- Holds a fan and a filter mat over the air slots in the side wall of an electrics bay, so that all air passes the mat.
- Datum: the point where the fan's axis meets the wall's inner face. Up is +v, along the wall is u, in mm.
- Slots: an area 161 x 48, centred at (0, 11).
- Mat: 165 x 58 x 6, flat on the wall, centred at (0, 11). It is taken out for cleaning, without tools.
- Wall studs: M4, at (±62, −23.5), standing 36 out. Thumb nuts 9.2 high go on them.
- Fan: 80 x 80 x 38, 250 g, air opening 76, four M4 threads on a 71.5 square.
- Room: 88 each way along u, 46 down, 49 up.
- Dusty, damp air to 35 °C, and shaking.
- 120 a year.

A shallow box with posts, bosses and a round opening would need several sheet parts, or a mould that 120 a year can't justify. I print it in ASA, which stands damp and heat, with the fan's face down on the bed so that everything grows upward from it.

It is 170 x 85 x 27 mm with 2.5 mm walls. Inside it is 165 mm long, just the mat's length. The mat stands on the two 11 mm bosses round the studs, and four 8 mm posts end 6 mm from the wall and hold it flat.

The depth comes from the studs: 36 − 27 leaves 9 mm for the thumb nuts, which is all but 0.2 mm of their height and over twice the thread's 4 mm. The bosses run the whole depth and take the nuts' pressure to the wall. The fan is screwed on from inside, round a 76 mm opening; box, fan and mat come off together.

The part in FreeCAD (millimetres):

```python
"""Air box. Carries the bay's fan, and shuts the mat in behind the slots. Its rim stands on the wall, at z = 0"""

import FreeCAD as App
import Part
from FreeCAD import Vector

CLEARANCE = {3: 3.4, 4: 4.5, 5: 5.5, 6: 6.6, 8: 8.5, 10: 11}
AIR_SLOT_Z = 445
AIR_MAT = (165, 58, 6)
AIR_BOX, AIR_BOX_Z, AIR_BOX_WALL, AIR_BOSS_D = (170, 85, 27), 434, 2.5, 11  # the box's size, its middle's height above the floor, its wall, and its bosses' diameter
AIR_BOX_STUDS = [(end * 62, AIR_SLOT_Z - AIR_MAT[1] / 2 - AIR_BOSS_D / 2 - AIR_BOX_Z) for end in (-1, 1)]  # the mat stands on their bosses
BAY_FAN_BORE = 76
BAY_FAN_BOLTS = 71.5
BAY_FAN_HOLES = [(u * BAY_FAN_BOLTS / 2, v * BAY_FAN_BOLTS / 2) for u in (-1, 1) for v in (-1, 1)]


def rod(d, z0, z1, x=0, y=0):
    return Part.makeCylinder(d / 2, abs(z1 - z0), Vector(x, y, min(z0, z1)))


def block(x, y, z):
    return Part.makeBox(abs(x[1] - x[0]), abs(y[1] - y[0]), abs(z[1] - z[0]), Vector(min(x), min(y), min(z)))


def pierce(seats, d, depth=7):
    """Holes through the sheets that lie under each seat."""
    return [rod(d, z + 2, z - depth, x, y) for x, y, z in seats]


(long, high, deep), wall, mat_up = AIR_BOX, AIR_BOX_WALL, AIR_SLOT_Z - AIR_BOX_Z

box = block((-long / 2, long / 2), (-high / 2, high / 2), (0, deep))
corners = [e for e in box.Edges if e.BoundBox.ZLength > deep / 2]
box = box.makeFillet(wall + 1, corners)
box = box.cut(block((wall - long / 2, long / 2 - wall), (wall - high / 2, high / 2 - wall), (0, deep - wall)))

posts = [
    rod(8, AIR_MAT[2], deep, u * (AIR_MAT[0] - 50) / 2, mat_up + v * (AIR_MAT[1] - 10) / 2)
    for u in (-1, 1)
    for v in (-1, 1)
]
bosses = [rod(AIR_BOSS_D, 0, deep, x, y) for x, y in AIR_BOX_STUDS]
box = box.multiFuse(posts + bosses).removeSplitter()

holes = [rod(CLEARANCE[4] + 0.5, 0, deep, x, y) for x, y in AIR_BOX_STUDS]
holes.append(rod(BAY_FAN_BORE, 0, deep))
holes += pierce([(*p, deep) for p in BAY_FAN_HOLES], CLEARANCE[4], wall)
for hole in holes:
    box = box.cut(hole)

result = box.removeSplitter()
Part.show(result)
```
